- The fixed half of a friction hinge. Three of them carry a light aluminium flap along the front edge of a stage light.
- It sits on the flat top of the housing, held by two M3 screws 33 mm apart, 15.5 mm behind the hinge axis. The axis lies 7 mm in front of the housing.
- Pin: 4 mm across, 45 long, knurled at one end. It must not turn in this part.
- Between its bearings runs the flap's own leaf, 20 mm wide, with a knuckle of 3.3 mm radius. On each side of that knuckle a wave washer, 9 mm across, is squeezed to 0.7 mm; this gives the friction.
- Torque: up to 1 N m over the three hinges, plus knocks in transit.
- Dry indoor use; 6,000 a year.

The friction depends on the washers' squeeze, so the gap between the two knuckles is the size that matters: 20 + 2 × 0.7 = 21.4 mm. It is notched in the flat blank, before the curl, and reaches 5.5 mm behind the axis. That clears the washers' 4.5 mm radius by 1 mm.

The leaf is 45 mm wide, the pin's length, which leaves two knuckles of 11.8 mm. They are curled through 290 degrees to a 3.975 mm bore. The 4 mm pin is therefore a press fit, its knurl bites in, and all the turning happens in the flap's leaf.

I use 1.2 mm DC01 steel, which is soft enough to curl this tightly. The flat part runs 21 mm back from the axis, 5.5 mm past the centres of the 3.4 mm screw holes, and has rounded corners. At 6,000 a year, plus the flap's leaves made the same way, a progressive die is worth its cost. The leaves are tumbled and blackened.

The part in FreeCAD (millimetres):

```python
"""Fixed leaf."""

import FreeCAD as App
import Part
from FreeCAD import Vector

M3_CLEAR = 3.4
DOOR_R = 2
HINGE_W = 45
HINGE_T = 1.2
PIN_D = 4
PIN_Y = -7
CURL = 290
FIXED_BORE = PIN_D - 0.025
FIXED_L, FIXED_HOLES, HINGE_SCREW_Y, HINGE_GAP, GAP_REACH, GAP_R = 21, 33, 8.5, 21.4, 5.5, 0.8
SIDES = (-1, 1)


def upright_edges(shape):
    return [e for e in shape.Edges if abs(e.Vertexes[0].Z - e.Vertexes[-1].Z) > 1e-6]


def hinge_leaf(wide, long, bore, holes, d):
    r = bore / 2
    low = -r - HINGE_T
    section = Part.makePolygon([
        Vector(-wide / 2, 0, low),
        Vector(wide / 2, 0, low),
        Vector(wide / 2, 0, -r),
        Vector(-wide / 2, 0, -r),
        Vector(-wide / 2, 0, low),
    ])
    curl = Part.Face(section).revolve(Vector(0, 0, 0), Vector(-1, 0, 0), CURL)

    flat = Part.makeBox(wide, long, HINGE_T, Vector(-wide / 2, 0, low))
    corners = [e for e in upright_edges(flat) if e.Vertexes[0].Y > long / 2]
    flat = flat.makeFillet(DOOR_R, corners)
    for x, y in holes:
        flat = flat.cut(Part.makeCylinder(d / 2, HINGE_T + 2, Vector(x, y, low - 1)))
    return curl.fuse(flat).removeSplitter()


FIXED_AT = [(s * FIXED_HOLES / 2, HINGE_SCREW_Y - PIN_Y) for s in SIDES]

whole = hinge_leaf(HINGE_W, FIXED_L, FIXED_BORE, FIXED_AT, M3_CLEAR)
gap = Part.makeBox(HINGE_GAP, 2 * GAP_REACH, 2 * PIN_D, Vector(-HINGE_GAP / 2, -GAP_REACH, -PIN_D))
gap = gap.makeFillet(GAP_R, upright_edges(gap))

result = whole.cut(gap).removeSplitter()
Part.show(result)
```
